- A round ornament in the ankle chain of a riding spur, which also joins two parts of that chain.
- On one side it takes the bar of an oblong end link of 2.5 mm wire, 16.5 mm wide inside. The link is bent open to go on.
- On the opposite side it takes a ring of 2.5 mm wire, 15.5 mm outside, that carries a hook.
- Both swing freely behind the plate and pull in opposite directions, parallel to its face.
- Pull: 75 N, without a lasting bend.
- The face is seen; the back lies toward the boot.
- Silver-coloured; rain and sweat.
- 200 a year.

Soldering two wire loops to a disc would mean two small joints that carry the whole pull. I cast plate and loops in one piece, in phosphor bronze, and silver-plate it.

The disc is 35 mm across and 1.6 mm thick at the edge, with a plain face domed by 0.8 mm. Behind it stand two staples of 2.8 mm section, 7 mm to each side of the centre. Their 4.4 mm holes let 2.5 mm wire swing, and both point the same way, so that a two-part wax die opens along them.

A 6 mm post between the staples runs into both and braces them against the opposite pulls. The casting is fed through its end, which is hidden at the back. Even taken as a free ring, a staple at 75 N sees only 0.318 × 75 N × 3.6 mm / 2.16 mm³ = 40 MPa.

The part in CadQuery (millimetres):

```python
"""Clasp plate. A domed disc with two staples under it: one for the plate chain, and one for the ring of the hook."""

import cadquery as cq

PLATE_D, PLATE_T, PLATE_ROUND = 35, 1.6, 0.5
PLATE_DOME = 0.8  # plain domed face
STAPLE_X, STAPLE_R, STAPLE_WIRE, STAPLE_DROP = 7, 3.6, 2.8, 3.2
POST_D = 6  # braces both staples, and takes the gate of the casting

dome_radius = ((PLATE_D / 2) ** 2 + PLATE_DOME**2) / (2 * PLATE_DOME)

plate = (
    cq.Workplane("XZ")
    .moveTo(0, PLATE_T + PLATE_DOME)
    .radiusArc((PLATE_D / 2, PLATE_T), dome_radius)
    .lineTo(PLATE_D / 2, 0)
    .lineTo(0, 0)
    .close()
    .revolve(360, (0, 0, 0), (0, 1, 0))
    .faces("%CYLINDER")
    .edges("%CIRCLE")
    .fillet(PLATE_ROUND)
)

for side in (1, -1):
    staple = (
        cq.Workplane("XY", origin=(side * STAPLE_X, 0, -STAPLE_DROP))
        .moveTo(STAPLE_R, 0)
        .circle(STAPLE_WIRE / 2)
        .revolve(360, (0, 0, 0), (0, 1, 0))
    )
    plate = plate.union(staple)

post = cq.Workplane("XY").circle(POST_D / 2).extrude(-(STAPLE_DROP + STAPLE_R + STAPLE_WIRE / 2))

result = plate.union(post)
```
